- Lower of two plates that join six folding arms into a drone's hub; landing legs and a battery tray hang from it.
- Datum: hub centre, x through the two side arms.
- Six arm hinges, every 60 degrees from x: M2.5 threads 73.3 and 93 mm out, 10.6 mm to each side. Each hinge has feet, 25.8 mm wide over both, that reach down past the plate from 96.5 mm outward.
- Leg rails below: M2.5 threads at x ±42 and ±67, y ±10.6.
- Tray posts below: M3 at x ±42.5, y ±52.
- Standoffs above: M3 on a 45 mm radius, at 60, 120, 240 and 300 degrees.
- 20 mm straps and cable ties pass through near the tray posts.
- Loads: 92 N in plane at each hinge; 10.8 N m from one leg, shared with the side hinge; 36 N from the tray.
- Bare circuit boards lie on it. Outdoors, light, low cost.
- 300 a year.

Every neighbour bolts on flat, so this is a flat plate, routed from 1.5 mm phenolic laminate. The laminate insulates the boards and costs far less than carbon fibre.

The feet of the hinges decide the rim. On each arm's line the plate ends 96.2 mm out, 0.3 mm short of them. At the side arms two wings run on to 99.5 mm, with a notch 27.2 mm wide that leaves 0.7 mm beside the feet.

Holes are 2.9 mm for M2.5 and 3.4 mm for M3, because 40 screws have to find their threads in separately made parts. Strap slots are 24 x 3.6 mm, in pairs. Between the screw groups, windows take out weight. All inside corners are rounded for the router's cutter.

The part in CadQuery (millimetres):

```python
"""Bottom plate."""

from math import cos, radians, sin
import cadquery as cq

ARMS = 6
ARM_ANGLES = [360 / ARMS * k for k in range(ARMS)]
SHEET = 1.5  # the plate's thickness
M25_CLEAR = 2.9
M3_CLEAR = 3.4
PIVOT_R = 106.5  # from the frame's centre
FOOT_X = -10
SCREW_Y = 10.6
BOTTOM_SCREWS_X = (-33.2, -13.5)
HOLLOW_R = 87.5
HOLLOW_HALF = 26.5
LOW_HOLLOW_BLEND = 30
STAR_R = 45
STAR_SCREW_ANGLES = (60, 120, 240, 300)
LOW_LOBE_R, LOW_LOBE_HALF, FOOT_NOTCH_HALF = PIVOT_R + FOOT_X - 0.3, 16, 13.6  # the bottom plate ends behind the brackets' feet
WING_X, WING_HALF, WING_ROOT = 99.5, 38, (69, 55.5)
LOW_LATCH_WINDOW = ((76, 5, 2), (91, 7, 2))
END_WINDOW = ((15, 57, 3), (25, 77.5, 3))
WING_WINDOWS = (((58, 25.5, 2), (89.5, 17.5, 3), (89.5, 35, 3), (75.5, 43, 3)),
                ((49.5, 28.5, 2), (68, 46.5, 2), (60, 51, 3), (49.5, 46, 3)))
LEAF_WINDOWS = (((6.5, 12, 1.5), (16, 21, 1.5), (6.5, 27, 1.5)), ((6.5, 29, 1.5), (17, 38, 1.5), (6.5, 49, 1.5)))
STRAP_SLOTS_X, STRAP_SLOT_Y, STRAP_SLOT_W = (35.5, 41.5), (14.5, 38.5), 3.6
TIE_HOLE_AT, TIE_HOLE_D = (38, 44), 5
BIG_HEART = (12, 0, 19, 11.5)
POST_AT = (42.5, 52)
LEG_PIVOT_X = 67
RAIL_TOP_X = (-25, 0)
QUADRANTS = ((1, 1), (-1, 1), (-1, -1), (1, -1))


def turned(x, y, angle):
    c, s = cos(radians(angle)), sin(radians(angle))
    return x * c - y * s, x * s + y * c


def turned_corners(corners, angle):
    return [(*turned(x, y, angle), r) for x, y, r in corners]


def four(x, y):
    return [(sx * x, sy * y) for sx, sy in QUADRANTS]


def both_sides(half):
    """The corners of an outline that is symmetric about x, from those on one side."""
    return [*half, *((x, -y, r) for x, y, r in reversed(half) if y)]


def outline(corners):
    """A closed wire through corners (x, y, radius)."""
    points = [(x, y) for x, y, _ in corners]
    if sum(a[0] * b[1] - a[1] * b[0] for a, b in zip(points, points[1:] + points[:1])) < 0:
        points.reverse()
    face = cq.Face.makeFromWires(cq.Wire.makePolygon([cq.Vector(x, y, 0) for x, y in points], close=True))
    for x, y, radius in corners:
        if radius:
            at = cq.Vector(x, y, 0)
            corner = min(face.Vertices(), key=lambda v: (v.Center() - at).Length)
            face = face.fillet2D(radius, [corner])
    return face.outerWire()


def in_quadrants(corners):
    return [outline([(sx * x, sy * y, r) for x, y, r in corners]) for sx, sy in QUADRANTS]


def hearts(tip_x, tip_y, length, half):
    """Heart-shaped windows, mirrored left and right, front and rear."""
    r = half / 3
    corners = both_sides([(0, 0, 1.5), (0.65 * length, half, r), (length, 0.85 * half, r), (0.88 * length, 0, r)])
    return in_quadrants([(tip_x + x, tip_y + y, radius) for x, y, radius in corners])[:4 if tip_y else 2]


def lobe(tip, tip_half, blend, angle):
    """One lobe of a centre plate with the hollows' ends on both sides of it."""
    half = [(tip, tip_half, 1), (*turned(HOLLOW_R, -HOLLOW_HALF, 180 / ARMS), blend)]
    corners = [(x, -y, r) for x, y, r in reversed(half)] + half
    return turned_corners(corners, angle)


def bracket_screws(along, angles=ARM_ANGLES):
    return [turned(PIVOT_R + x, side * SCREW_Y, angle) for angle in angles for x in along for side in (-1, 1)]


STAR_SCREWS = [turned(STAR_R, 0, angle) for angle in STAR_SCREW_ANGLES]
RAIL_SCREWS = [at for x in RAIL_TOP_X for at in four(LEG_PIVOT_X + x, SCREW_Y)]

wing = both_sides([(LOW_LOBE_R, FOOT_NOTCH_HALF, 1.3), (WING_X, FOOT_NOTCH_HALF, 1), (WING_X, WING_HALF, 2), (*WING_ROOT, 8)])
lobes = [corner for angle in ARM_ANGLES[1:3] for corner in lobe(LOW_LOBE_R, LOW_LOBE_HALF, LOW_HOLLOW_BLEND, angle)]
half = wing[4:] + wing[:4] + lobes[1:-1]
rim = outline(half + [(-x, -y, r) for x, y, r in half])
latch_windows = [outline(turned_corners(both_sides(LOW_LATCH_WINDOW), angle)) for angle in ARM_ANGLES]
end_corners = both_sides([(y, x, r) for x, y, r in END_WINDOW])
end_windows = [outline(turned_corners(end_corners, angle)) for angle in (90, 270)]
windows = hearts(*BIG_HEART) + [wire for corners in WING_WINDOWS + LEAF_WINDOWS for wire in in_quadrants(corners)]

cutouts = cq.Workplane("XY").add(windows + latch_windows + end_windows).toPending().extrude(SHEET)
plate = (
    cq.Workplane("XY").add(rim).toPending().extrude(SHEET)
    .cut(cutouts)
    .faces(">Z").workplane(origin=(0, 0, 0))
    .pushPoints([at for x in STRAP_SLOTS_X for at in four(x, sum(STRAP_SLOT_Y) / 2)])
    .slot2D(STRAP_SLOT_Y[1] - STRAP_SLOT_Y[0], STRAP_SLOT_W, 90)
    .cutThruAll()
    .pushPoints(bracket_screws(BOTTOM_SCREWS_X) + RAIL_SCREWS)
    .hole(M25_CLEAR)
    .pushPoints(STAR_SCREWS + four(*POST_AT))
    .hole(M3_CLEAR)
    .pushPoints(four(*TIE_HOLE_AT))
    .hole(TIE_HOLE_D)
)

result = plate
```
